- Holds the tops of the front and rear coil-overs on one side of a delivery robot.
- Datum: the side beam's flat outer face. u runs along the robot from its middle, h is height above the floor.
- A cheek plate bears 20 mm outboard of the datum, on a pad 48 wide from h 158 to 250. Two M8 screws at u 0, h 168 and 235 and two 6 mm dowels at (16, 175) and (-16, 240) pass through to the beam.
- 10 mm pivot screws pass at (±104, 235). Link bushes, flange 18, run on the outer face there.
- Coil-over pins, 10 mm, at (±208, 314). Each clevis slot is 10.4 wide, centred 15 mm from the datum.
- Keep clear: arm hubs of radius 15 at (±46, 177), 40 mm cable ports at (±128, 194), and the body's underside at h 330.
- Each coil-over's spring pushes up and inward with 480 N at full bump; hard knocks on the end stop add to it.
- 200 a year, outdoors.

One plate can do three jobs: carry both coil-overs, space the cheek from the beam and give the links a running face. I mill it from 25 mm 6061-T6 plate and clear-anodise it, with all holes and the outline cut in one set-up so that the pins stay in line. Both faces are milled, down to 20 mm: this thickness sets the arms' end play between beam and cheek, which is only 0.2 mm, and rolled plate varies by more.

The shape is a T. Its 48 mm post matches the cheek's pad and passes the arm hubs with 7 mm to spare. The crossbar starts at h 213, above the arms, and its rounded ends pass the cable ports.

Tapered arms reach out to the coil-over pins. Their last 40 mm is cut to 10 mm thick from the beam's side, which centres the lug in the clevis. Where the thickness steps, the arm is about 28 mm deep: 480 N x 37 mm / (10 x 28²/6) = 14 MPa, which leaves ample room for knocks. The lug's 10 mm end radius leaves 6 mm below the body.

Dowel holes are 6.02 mm for a slip fit. Pivot holes are 10.1 mm, because the beam locates those screws.

The model, in CadQuery:

```python
"""Shock yoke. x is u, to the right as seen from outside the robot; y is h; z runs outboard from the beam's face."""

import math
import cadquery as cq


def sin(angle):
    return math.sin(math.radians(angle))


def cos(angle):
    return math.cos(math.radians(angle))


def polar(radius, angle, centre=(0, 0)):
    return centre[0] + radius * cos(angle), centre[1] + radius * sin(angle)


def heading(start, end):
    return math.degrees(math.atan2(end[1] - start[1], end[0] - start[0]))


def less(a, b):
    return a[0] - b[0], a[1] - b[1]


def both(points):
    """Points and their mirror images across the first coordinate."""
    return [(s * p[0], *p[1:]) for p in points for s in ((1, -1) if p[0] else (1,))]


CLEAR = {3: 3.4, 4: 4.5, 5: 5.5, 6: 6.6, 8: 9.0}
LEAD = 0.5  # lead-in chamfer
KNEE, EYE, SHOCK_TOP = (216, 112), (274, 170), (208, 314)
ARM_PIVOT = (46, 177)
ARM_RUN = less(KNEE, ARM_PIVOT)
LINK_PIVOT = less(EYE, ARM_RUN)
PIN_D = 10
TIGHT = 0.02
DOWELS = [(16, 175), (-16, 240)]
DOWEL_D = 6
YOKE_T, LUG_T, LUG_R, YOKE_TIP = 20, 10, 10, 178
POST_HALF = 24
POST_FOOT = 158
CHEEK_BOLTS = [(0, 168), (0, 235)]
PIVOT_HOLE = 10.1

YOKE_BORES = [(both([LINK_PIVOT]), PIVOT_HOLE), (both([SHOCK_TOP]), PIN_D), (DOWELS, DOWEL_D + TIGHT)]

top, r = LINK_PIVOT[1] + 26, 24
root, tip = (LINK_PIVOT[0], top - r), SHOCK_TOP

# The arm's straight flanks touch the circles at its root and tip
along = heading(root, tip)
spread = math.degrees(math.acos((r - LUG_R) / math.dist(root, tip)))
low, high = along - spread, along + spread
flank = polar(r, high, root)
crook = (flank[0] + (top - flank[1]) / math.tan(math.radians(high - 90)), top)

half = (
    cq.Workplane("XY")
    .moveTo(0, POST_FOOT)
    .lineTo(POST_HALF, POST_FOOT)
    .lineTo(POST_HALF, top - 2 * r)
    .lineTo(root[0], top - 2 * r)
    .threePointArc(polar(r, (low - 90) / 2, root), polar(r, low, root))
    .lineTo(*polar(LUG_R, low, tip))
    .threePointArc(polar(LUG_R, along, tip), polar(LUG_R, high, tip))
    .lineTo(*crook)
    .lineTo(0, top)
    .close()
    .extrude(YOKE_T)
)
half = (
    half.edges("|Z")
    .edges(cq.selectors.BoxSelector((POST_HALF - 1, POST_FOOT - 1, 0), (POST_HALF + 1, top - 2 * r + 1, YOKE_T)))
    .fillet(9)
)
half = half.edges("|Z").edges(cq.selectors.NearestToPointSelector((*crook, YOKE_T / 2))).fillet(40)
half = half.cut(
    cq.Workplane("XY")
    .box(100, 100, YOKE_T - LUG_T, centered=(True, True, False))
    .translate((YOKE_TIP + 50, SHOCK_TOP[1], 0))
)

part = half.mirror("YZ", union=True)
for points, d in YOKE_BORES:
    part = part.faces(">Z").workplane(origin=(0, 0, YOKE_T)).pushPoints(points).cskHole(d, d + 2 * LEAD, 90)
# lead-ins of the dowel holes on the underside
part = part.faces("<Z").edges("%CIRCLE").edges(cq.selectors.RadiusNthSelector(0)).chamfer(LEAD)
part = part.faces(">Z").workplane(origin=(0, 0, YOKE_T)).pushPoints(CHEEK_BOLTS).hole(CLEAR[8])

result = part
```
